The anode of our laser tube sees up to 10 kV at starting. All bare metal there must be enclosed, yet a technician has to uncover it by hand when the tube is changed.

Take the end face of the tube's glass neck as datum. The neck is 15.1 mm across, its edge rounded 3 mm. A 1 mm pin stands 9 mm out on the axis, and a push-on jack, 3 mm across, covers it from 2 to 9 mm. The lead, 3 mm over its own 15 kV insulation, leaves the jack sideways at 7.5 mm.

Earthed metal is near: a clamp 24 mm back along the neck, a plate 14 mm below the axis, and the housing's rear panel 42 mm beyond the datum. The glass can reach 90 °C. The air is that of a clean room, without a fan. Shocks of 15 g must not shake the cover off. We build 1,000 heads a year.

A stretchy sleeve can hold itself on, insulate and still pull off by hand. Silicone bears 90 °C with ease and moulds in one piece around a core for the bore and a pin for the lead.

- **Grip:** the bore is 14.2 mm on a 15.1 mm neck, a stretch of 6%, over 16 mm of glass. It needs no clip. The skirt ends 8 mm short of the clamp.
- **Chamber:** 3.6 mm across and 9.5 mm deep, to clear jack and pin.
- **Wall:** at least 3 mm around the chamber. 10 kV over 3 mm is 3.3 kV/mm, where silicone stands some 20.
- **Side arm:** 7 mm thick and reaching 16 mm from the axis, with a 3 mm way for the lead. A spark creeping along the lead has about 14 mm to go, and along the neck 16 mm.
- **Outside:** 21.1 mm across at the skirt before it is stretched on, which leaves about 3 mm to the plate below. The shoulder is rounded 5 mm.

The model, in FreeCAD:

```python
"""Anode boot. It grips the neck and fits close round the lead, and so shuts in all metal that is at 10 kV."""

import FreeCAD as App
import Part
from FreeCAD import Vector

ROD_D = 12
GLUE = 0.1
TUBE_WALL = 1.5
SHOULDER_R = 3
PIN_OUT = 9
JACK_D = 3
NECK_D = ROD_D + GLUE + 2 * TUBE_WALL
BOOT_WALL, BOOT_GRIP, BOOT_STRETCH, BOOT_ARM, BOOT_ARM_D, BOOT_ARM_Z, HV_LEAD_D = 3, 16, 0.9, 16, 7, 7.5, 3


def round_top(shape, radius):
    """The shape with its topmost edge filleted."""
    edge = max(shape.Edges, key=lambda e: e.CenterOfMass.z)
    return shape.makeFillet(radius, [edge])


def boot_hollows():
    """The room for the tube's neck and the anode's jack, and the way of the lead."""
    bore = NECK_D - BOOT_STRETCH
    room = round_top(Part.makeCylinder(bore / 2, BOOT_GRIP, Vector(0, 0, -BOOT_GRIP)), SHOULDER_R)
    room = room.fuse(Part.makeCylinder(JACK_D / 2 + 0.3, PIN_OUT + 0.5))
    lead = Part.makeCylinder(HV_LEAD_D / 2, BOOT_ARM, Vector(0, 0, BOOT_ARM_Z), Vector(1, 0, 0))
    return [room, lead]


skirt, nose, top = NECK_D / 2 + BOOT_WALL, BOOT_ARM_D / 2 + 1.5, PIN_OUT + 0.5 + BOOT_WALL
boot = round_top(Part.makeCylinder(skirt, BOOT_GRIP + BOOT_WALL, Vector(0, 0, -BOOT_GRIP)), 5)
boot = boot.fuse(round_top(Part.makeCylinder(nose, top), 1))
boot = boot.fuse(Part.makeCylinder(BOOT_ARM_D / 2, BOOT_ARM, Vector(0, 0, BOOT_ARM_Z), Vector(1, 0, 0)))
boot = boot.removeSplitter()
for hollow in boot_hollows():
    boot = boot.cut(hollow)

result = boot.removeSplitter()
Part.show(result)
```
